A steel pin turns in a stainless fork at the end of an outdoor actuator. It must not wear the fork or need grease, and a bush in each cheek is to see to that.
- The fork is a Ø20 round bar with a 6.1 mm slot along its middle. The pin hole crosses bar and slot at right angles, Ø10.2.
- Inside the hole, a groove of Ø10.8 runs from the slot to 4.25 mm from the bar's axis.
- Pin: Ø8, swinging slowly through part of a turn.
- A 6 mm lug fills the slot, so nothing may stand into it.
- Load on each bush: 1250 N in use, 2250 N when jammed.
- It goes in by hand press from outside, and must stay in without glue under vibration.
- Water jets, −40 to 85 °C.
- 80,000 a year.

Slow swinging without grease suits acetal, which also takes up little water. At 80,000 a year it is injection moulded.

The bore is 8.2 mm for the 8 mm pin. The shank is 10.28 mm, a press of 0.08 mm in the hole, with a wall of about 1 mm. It is 6.8 mm long from the bar's crown, so it ends 0.15 mm short of the slot and never touches the lug. The part in the groove has no steel behind it, so the pin's load rests on 10 − 4.25 = 5.75 mm of shank. The pressure is 1250/(8 × 5.75) = 27 MPa in use and 2250/(8 × 5.75) = 49 MPa in a jam. Acetal yields at about 65 MPa at room temperature and stands that for a short time. At 85 °C it has little more than half that strength, so a jam in such heat can dent the bore: check the pin for play after one.

A press fit in plastic relaxes, so it is not trusted alone. A ring of 10.6 mm at the inner end springs into the fork's groove and holds the bush. Its tapered front leads it through the hole.

Outside, a flange 14 mm across and 2 mm thick stops the bush and keeps the pin's head or washer off the steel.

CAD program (build123d, mm):

```python
"""Clevis bush."""

from build123d import *

EYE_BORE, PIN_BORE = 10.2, 8.2  # bare and bushed, for 8 mm pins
CLEVIS_BUSH = (14, 2, 6.8)
BUSH_LEAD = 0.3
BUSH_RING = (10.6, 0.7, 0.9)


def rounded_polygon(corners, plane=Plane.XY):
    """A polygon through (x, y) or (x, y, radius)."""
    with BuildSketch(plane) as shape:
        Polygon(*[c[:2] for c in corners], align=None)
        for x, y, radius in (c for c in corners if len(c) == 3):
            fillet(shape.vertices().sort_by_distance((x, y, 0))[0], radius)
    return shape.sketch


def turned(profile):
    """The half section of a round piece about Z, through (radius, z)."""
    return rounded_polygon(profile, Plane.XZ)


def flanged_bush(flange_d, flange_t, length):
    """Pressed into an eye until the ring at its end springs into the groove; origin under its flange, shank toward -Z."""
    r, bore, (ring, crest, shoulder) = EYE_BORE / 2 + 0.04, PIN_BORE / 2, BUSH_RING
    section = turned([(bore + 0.07, -length), (r - 0.24, -length), (ring / 2, crest - length), (ring / 2, shoulder - length), (r, shoulder - length), (r, 0),
                      (flange_d / 2, 0), (flange_d / 2 - 0.04, flange_t - 0.2), (flange_d / 2 - 0.25, flange_t), (bore + BUSH_LEAD, flange_t), (bore, flange_t - BUSH_LEAD)])
    with BuildPart() as bush:
        revolve(section, Axis.Z)
    return bush.part


result = flanged_bush(*CLEVIS_BUSH)
```
